The lower arm of a patient-lifting robot is a ladder with two like side plates. Please design the plate; we build 40 a year.

Datum: the shoulder hinge, x along the arm to the elbow at x = 550, y upward. At both hinges a hub passes through with a 60 mm spigot and six M6 screws on a 74 mm circle. The hubs' shoulders are 66 from the arm's middle, and a fork begins at 88.

20 mm cylinder pins sit at (455, -68) and (66, 8). They carry 3.1 and 4.1 kN, 33 off the middle, so the nearer plate takes 73%. Spacer bars are held by M8 screws at (385, 22) and (460, 22). Covers need M4 threads at (160, -48), (370, -63) and (550, ±42). They leave 75 round the elbow and 100 below the line at x = 465. The arm is itself lifted, so weight counts.

The worst pin load on one plate is 0.73 × 4.1 = 3.0 kN. In 10 mm 6061-T6 a 20 mm hole bears 3,000 / 200 = 15 MPa, and the plate's outer face stays 12 mm inside the fork. Steel of that thickness would weigh nearly three times as much.

The blank is laser-cut. The 60 mm hub seats are then bored and the pin holes reamed, since these set the hinge axes. The lower edge drops to y = -93 near the elbow, where its 24 mm corner runs round the cylinder pin and leaves 14.6 mm of metal. Two windows between the hinges take out weight near the middle of the depth, where bending needs it least.

M4 threads go straight through, so the same plate serves on either side.

The part in build123d (millimetres):

```python
"""Arm 1 plate."""

import math
from build123d import *

def polar(origin, length, angle):
    """The point at a length and an angle from the origin."""
    return origin[0] + length * math.cos(math.radians(angle)), origin[1] + length * math.sin(math.radians(angle))


def about(origin, points):
    return [(p[0] - origin[0], p[1] - origin[1], *p[2:]) for p in points]


ARM1 = 550
KNUCKLE_SCREW_PITCH = 84
PLATE_T = 10
HUB_SPIGOT = 60
HUB_PCD = 74
HUB_SCREWS = 6
PIN_D = 20
ARM1_PLATE = [(-48, 48, 46), (-48, -48, 46), (150, -60, 100), (465, -94, 24), (505, -48, 30), (ARM1 + 48, -48, 46), (ARM1 + 48, 48, 46)]
ARM1_WINDOWS = [[(135, 24, 10), (135, -30, 10), (230, -42, 10), (230, 24, 10)], [(252, 24, 10), (252, -44, 10), (345, -50, 10), (345, 24, 10)]]
ARM1_RUNGS, ARM1_SCREWS = [(385, 22), (460, 22)], [(160, -48), (370, -63)]
EYE1_ON_ARM = (455, -68)
TAIL2_ON_ARM = (66, 8)
SIDES = (-1, 1)  # below and above the elbow


def outline(corners):
    """A face through corners (x, y, radius)."""
    points, bends = [Vector(c[0], c[1]) for c in corners], []
    for before, here, after, corner in zip(points[-1:] + points, points, points[1:] + points[:1], corners):
        radius = corner[2] if len(corner) > 2 else 0
        a, b = (before - here).normalized(), (after - here).normalized()
        half = math.acos(a.dot(b)) / 2
        reach = radius / math.tan(half)
        bends.append([here + a * reach, here + (a + b).normalized() * (radius / math.sin(half) - radius), here + b * reach] if radius else [here])
    edges = []
    for bend, following in zip(bends, bends[1:] + bends[:1]):
        edges += [Edge.make_three_point_arc(*bend)] if len(bend) > 1 else []
        edges.append(Edge.make_line(bend[-1], following[0]))
    face = Face(Wire(edges))
    return face if face.normal_at().Z > 0 else -face


def ring(diameter, count, start=0):
    return [polar((0, 0), diameter / 2, start + 360 * k / count) for k in range(count)]


def hub_holes(*middles):
    return [(HUB_SPIGOT, middles), (6.6, [(u + x, v + y) for u, v in middles for x, y in ring(HUB_PCD, HUB_SCREWS)])]


KNUCKLE_SCREWS = [(ARM1, s * KNUCKLE_SCREW_PITCH / 2) for s in SIDES]
corners = ARM1_PLATE
thickness = PLATE_T
holes = [*hub_holes((0, 0), (ARM1, 0)), (PIN_D, [EYE1_ON_ARM, TAIL2_ON_ARM]), (8.5, ARM1_RUNGS), (4, ARM1_SCREWS + KNUCKLE_SCREWS)]
windows = ARM1_WINDOWS
origin = (0, 0)

with BuildPart() as part:
    with BuildSketch():
        add(outline(about(origin, corners)))
        for window in windows:
            add(outline(about(origin, window)), mode=Mode.SUBTRACT)
        for diameter, places in holes:
            with Locations(*about(origin, places)):
                Circle(diameter / 2, mode=Mode.SUBTRACT)
    extrude(amount=thickness)

result = part.part
```
